A mortar printing head ends in a steel barrel that comes off every evening for washing. This part holds the barrel to the block above.

- Barrel: drawn stainless 304 tube, 51 mm outside, 3 mm wall. It passes 6 mm up into the block, where an O-ring seals it.
- Block: underside 110 mm square, flat, with two M8 threads opposite each other on an 80 mm circle, on the diagonal.
- The bolts have 13 mm hexagon heads and are turned from below, alongside the barrel.
- Mortar pressure is cut off at 15 bar. With a blocked nozzle it pushes the barrel down over a diameter of 51.4 mm.
- The part stays on the barrel for life and is replaced with it.
- Wet cement and daily washing.
- Stay inside the block's outline.
- 60 a year.

At 15 bar the barrel is pushed off with 1.5 × 2075 mm² = 3.1 kN, or 1.6 kN a bolt. A flat ring welded to the tube carries that, and turning barrel and flange from one solid bar would waste most of the metal.

The ring is laser-cut 304, the same steel as the tube, so the two weld well and are passivated together. It is 108 mm across, just inside the block's 110 mm. The middle hole is 51.4 mm, so the drawn tube slides through with 0.4 mm of play and can be set to its 6 mm before welding.

Two bolts bend the ring across its middle: 1.56 kN × 24 mm = 37 Nm. With 8 mm of thickness the section there has 604 mm³, which gives 61 MPa, well below the yield of 304.

The bolt holes are 9 mm. Between a hexagon's corners and the barrel 7 mm stay free, so mortar can be rinsed out.

The part in CadQuery (millimetres):

```python
"""Barrel flange."""

import math
import cadquery as cq


def polar(r, angle, about=(0, 0)):
    return about[0] + r * math.cos(math.radians(angle)), about[1] + r * math.sin(math.radians(angle))


def ring(d, count, first=0):
    return [polar(d / 2, first + 360 * k / count) for k in range(count)]


CLEARANCE = {3: 3.4, 4: 4.5, 5: 5.5, 6: 6.6, 8: 9, 10: 11, 12: 13.5, 16: 17.5, 20: 22, 24: 25}  # ISO 273
BARREL_D = 51
TUBE_PLAY = 0.4  # round the drawn tube
BARREL_FLANGE_D = 108
BARREL_BOLTS_AT = ring(80, 2, 45)
BARREL_BOLTS_M = 8
BARREL_BOLTS_GRIP = 8

result = (
    cq.Workplane("XY")
    .circle(BARREL_FLANGE_D / 2)
    .circle((BARREL_D + TUBE_PLAY) / 2)
    .extrude(BARREL_BOLTS_GRIP)
    .pushPoints(BARREL_BOLTS_AT)
    .circle(CLEARANCE[BARREL_BOLTS_M] / 2)
    .cutThruAll()
)
```
